Design the cap that a user presses to switch on a bench instrument. It sits on a tactile switch behind the front fascia and must not fall out, whichever way the instrument is tipped.

Measure along the switch's axis from the board's face. The switch body is 12 mm square and 3.5 mm high. Its round plunger, 6.8 mm in diameter, ends at 7.5 mm and moves 0.3 mm at 5 N. The fascia has a 26.8 mm hole on the same axis. On the axis, its inner face is at 12.6 mm and its outer face at 18.6 mm. The fascia is bowed, so here both faces slope sideways by 3.2°.

The cap should stay proud of the fascia when pressed, and be easy to find with a gloved finger. Assembly fits it to the switch before the board goes in from behind. Indoor use, wiped with water; 400 a year.

At 400 a year a mould would not pay for so plain a shape, so the cap is turned from acetal rod. Acetal slides against the fascia without grease.

The visible part is 26 mm across, 0.4 mm clear of the hole all round. Its flat top stands 1 mm proud on the axis. Over the 24 mm face the fascia's slope takes or adds up to 0.7 mm, so about 0.3 mm remains at the low side, where the pressed cap ends level. Because the top is flat and not sloped to match, the cap can sit at any rotation. A 1 mm chamfer eases the edge.

A 6.9 mm socket, 3 mm deep, slips over the 6.8 mm plunger. Behind the fascia a 28 mm collar keeps the cap in: it touches after about 0.9 mm, while 2 mm of the plunger is still in the socket. The cap's back stands 1 mm above the switch body, more than the 0.3 mm stroke needs.

The socket is a slip fit because a press fit could crush the switch. In so thick a hub, 0.1 mm of interference would press on the plunger at about 19 MPa (both plastics near 2.8 GPa). Over 64 mm² and with friction of 0.2, that would take some 240 N to push home, all of it through a switch that clicks at 5 N. Instead, a small dab of neutral-cure silicone on the plunger's end holds the cap while the board goes in, and the collar keeps it in after that. Silicone bonds only weakly to acetal, but the cap weighs just 12 g.

The part in build123d (millimetres):

```python
"""Power button. Its collar meets the fascia before it can leave the switch's plunger."""

import math
from build123d import *

BOW_Y = 5200  # the front is bowed about an upright axis here
NOSE = (-162, 341)
BUTTONS = {"Power button": (-300, 153), "Tray button": (-203, 153), "Light key": (335, 223)}
SWITCH_Y = -135


def front(x):
    """y of the bowed lower front."""
    return BOW_Y - math.sqrt((BOW_Y - NOSE[0]) ** 2 - x * x)


def outline(corners):
    """A face through corners (u, v) or (u, v, radius)."""
    with BuildSketch(mode=Mode.PRIVATE) as sketch:
        Polygon(*[c[:2] for c in corners], align=None)
        for u, v, *radius in corners:
            if any(radius):
                fillet(sketch.vertices().sort_by_distance((u, v, 0))[0], *radius)
    return sketch.face()


def spin(profile, place=Location(), mode=Mode.ADD):
    """Revolves corners (diameter, z) about the place's z axis."""
    face = outline([(d / 2, *rest) for d, *rest in profile])
    revolve(place * Plane.XZ.location * face, Axis(place), mode=mode)


def turned(*profile):
    with BuildPart() as piece:
        spin(profile)
    return piece.part


name = "Power button"
d = 26

top = SWITCH_Y - front(BUTTONS[name][0]) + 1

# The socket slips over the 6.8 plunger, and a dab of silicone holds it there for assembly
result = turned((6.9, 4.5), (d + 2, 4.5), (d + 2, top - 8.7), (d, top - 8.7), (d, top - 1), (d - 2, top), (0, top), (0, 7.5), (6.9, 7.5))
```
